A camera bar rests on two round steel posts, and the joint at each post's top needs reinforcing. Please design the reinforcement; 24 a year.

The post is a tube of 88.9 mm outside diameter. Its square-cut end is welded under a horizontal square sleeve, 90 × 90 mm with a 4 mm wall and 8 mm corner radii, which holds the bar. On the bar's side, a clamp round the sleeve starts 65 mm from the post's axis and hangs 8 mm below the sleeve.

Each post carries half of a 100 kg bar, which spans 5.85 m between the posts' axes and is screwed fast in both sleeves. In a buffer stop that half pushes sideways with about 350 N, 45 mm above the joint, and the overhanging cameras add some 13 N·m.

The bar's own weight bends the joint most: with both ends held fast, by up to 100 kg × 9.81 m/s² × 5.85 m / 12 = 478 N·m along the bar. Across it, stop and cameras give only 350 N × 0.045 m + 13 N·m = 29 N·m. The post's own weld meets the flat of the floor in two arcs, each 87 mm long, whose forces act 75 mm apart. Each bears 6.4 kN, or about 35 MPa in a fillet with 3 mm legs. In a stop the bar, held fast at both ends, also twists the joint about the post's axis, by up to 2 × 350 N × 5.85 m / 12 = 341 N·m. At the post's radius of 44.45 mm that is 7.7 kN along the two arcs, or 21 MPa. Together the weld bears about 41 MPa, which is little for S235. The weak spot is the sleeve's 4 mm floor, on which the post alone would bear along one thin line. A collar round the post's top, welded under that floor, stiffens it just outside the post.

Standard tube fits: 101.6 mm outside with a 5.6 mm wall leaves a 90.4 mm bore, so it slides over the post with 0.75 mm all round at nominal size. Each tube may be 1% off in diameter, together 1.9 mm against 1.5 mm of play, so a bore that comes out tight is turned to 90.4 mm. Its radius of 50.8 mm stays 14 mm clear of the clamp.

The sleeve's flat floor is only 74 mm wide, so the collar meets it in two arcs, fore and aft along the bar, and is welded there.

The post's end must be welded first, and its fillet with 3 mm legs would hold a sharp-edged bore about 2.3 mm off the floor. So the bore's upper edge has a chamfer of 4 mm × 45°. At the floor it opens the bore to a radius of 49.2 mm, where the fillet ends at 47.45 mm, and it leaves 1.6 mm of the wall to meet the floor.

At 60 mm long it is easy to hold square for welding. It is S235, sawn to length with no other machining than that chamfer and, where tight, the bore, and painted with the post.

CAD program (build123d, mm):

```python
"""Post collar."""

from types import SimpleNamespace as Sizes
from build123d import *

POST_COLLAR = Sizes(d=101.6, wall=5.6, length=60, edge=4)  # the bore's upper edge clears the fillet at the post's end


def spin(points, mode=Mode.ADD):
    """A ring or shaft about z, from its corners: (radius, z), or (radius, z, fillet)."""
    with BuildSketch(Plane.XZ) as sketch:
        with BuildLine():
            Polyline(*[point[:2] for point in points], close=True)
        make_face()
        for r, z, edge in (point for point in points if len(point) > 2):
            fillet(sketch.vertices().sort_by_distance((r, z))[0], edge)
    revolve(sketch.sketch, Axis.Z, mode=mode)


def annulus(outer, inner, z0, z1, mode=Mode.ADD):
    spin([(inner / 2, z0), (outer / 2, z0), (outer / 2, z1), (inner / 2, z1)], mode)


with BuildPart() as part:
    annulus(POST_COLLAR.d, POST_COLLAR.d - 2 * POST_COLLAR.wall, 0, POST_COLLAR.length)
    chamfer(part.edges().group_by(Axis.Z)[-1].sort_by(SortBy.LENGTH)[0], POST_COLLAR.edge)

result = part.part
```
